An outer-rotor motor needs a shell to hold its magnets and close their magnetic circuit. Measure downward from its top face, which seats under the output hub.

The hub's 17.2 mm sleeve centres it. Four M1.6 screws go up into the hub at 0°, 100°, 180° and 270° on a 10.6 mm radius.

Inside goes a magnet ring, 43.6 mm outside, from 2.55 to 7.95 mm. Below it an optical code ring, 45 mm across and 0.2 mm thick, has its lower face at 8.2 mm and must run true to the sleeve. A 2 × 1 mm index magnet sits in the side, facing outward at 157.5°, 4.7 mm down.

Fixed coils reach up to 1.55 mm. A fixed cover leaves 46.6 mm across, and board parts begin 9.4 mm down.

It passes 0.04 N m at up to 120 rpm in unsealed indoor air. Plan for 10,000 a year.

The magnetic circuit asks for mild steel, and the shape is a shallow cup, so I draw it from 1 mm DC01 in one stroke, then trim and pierce it. Zinc plating keeps rust off.

It is 45.8 mm across and 8.3 mm deep, at least 0.4 mm inside the cover all round. The inside is 43.8 mm, leaving 0.1 mm of glue around the magnet, which takes up the tolerance of a drawn wall. The bend is 2 mm inside. The 1 mm top stays 0.55 mm above the coils.

Drawing is not accurate enough for the code ring. So the 17.24 mm bore and a recess in the rim, 45.04 mm across and 0.3 mm deep, are turned in one chucking, and the ring runs true to the sleeve. The recess leaves 0.38 mm of wall around the ring.

The screw holes are 1.8 mm, so the bore alone does the centring. A 2.1 mm hole through the side takes the index magnet with its glue.

The part in build123d (millimetres):

```python
"""Rotor cup, upright: its rim is at z = 0 and its top face, the brief's datum, at z = 8.3. HUB_Z, CUP_Z and MARK_Z are heights in the whole servo."""

import math
from build123d import *

HEIGHT = 18.5
MOUNT_SQUARE = 15
HOLE_R = MOUNT_SQUARE / math.sqrt(2)
SCREW_ANGLES = (0, 100, 180, 270)
SCREW_CLEAR_D = 1.8
FLANGE_DOWEL_ANGLE, HUB_DOWEL_ANGLE = 202.5, 22.5
HUB_T = 3.4
HUB_Z = HEIGHT - HUB_T
SLEEVE_D = 17.2
HOME_TURN = FLANGE_DOWEL_ANGLE - HUB_DOWEL_ANGLE  # at the index, the two dowel seats are in line
CUP_D, CUP_H, CUP_T, CUP_BEND_R = 45.8, 8.3, 1, 2
CUP_PLAY = 0.04  # of its bore on the hub and its recess round the encoder ring, both turned in one chucking, before plating
CUP_Z = HUB_Z - CUP_H
BOND = 0.05  # glue line
CODE_OD = 45
CODE_RECESS = 0.3
MARK_D = 2
MARK_Z = 10.4
POCKET_ANGLE = -22.5
MARK_ANGLE = POCKET_ANGLE - HOME_TURN
ON_FLOOR = (Align.CENTER, Align.CENTER, Align.MIN)


def polar(r, angle, z=0):
    return r * math.cos(math.radians(angle)), r * math.sin(math.radians(angle)), z


def pattern(angles, z=0, r=HOLE_R):
    return [polar(r, angle, z) for angle in angles]


def cup_form(inset, below=0):
    """The solid that the cup's outside (inset 0) or inside (inset CUP_T) encloses, from below its rim."""
    with BuildPart() as form:
        with Locations((0, 0, -below)):
            Cylinder(CUP_D / 2 - inset, below + CUP_H - inset, align=ON_FLOOR)
        fillet(form.edges().sort_by(Axis.Z)[-1], CUP_BEND_R + CUP_T - inset)
    return form.part


outside, inside = cup_form(0), cup_form(CUP_T)
with BuildPart() as cup:
    add(outside)
    add(inside, mode=Mode.SUBTRACT)
    Hole((SLEEVE_D + CUP_PLAY) / 2)
    Cylinder((CODE_OD + CUP_PLAY) / 2, CODE_RECESS, align=ON_FLOOR, mode=Mode.SUBTRACT)
    with Locations(*pattern(SCREW_ANGLES, CUP_H)):
        Hole(SCREW_CLEAR_D / 2)
    with Locations(Plane(polar(CUP_D / 2, MARK_ANGLE, MARK_Z - CUP_Z), z_dir=polar(1, MARK_ANGLE))):
        Hole(MARK_D / 2 + BOND, 2 * CUP_T)

result = cup.part
```
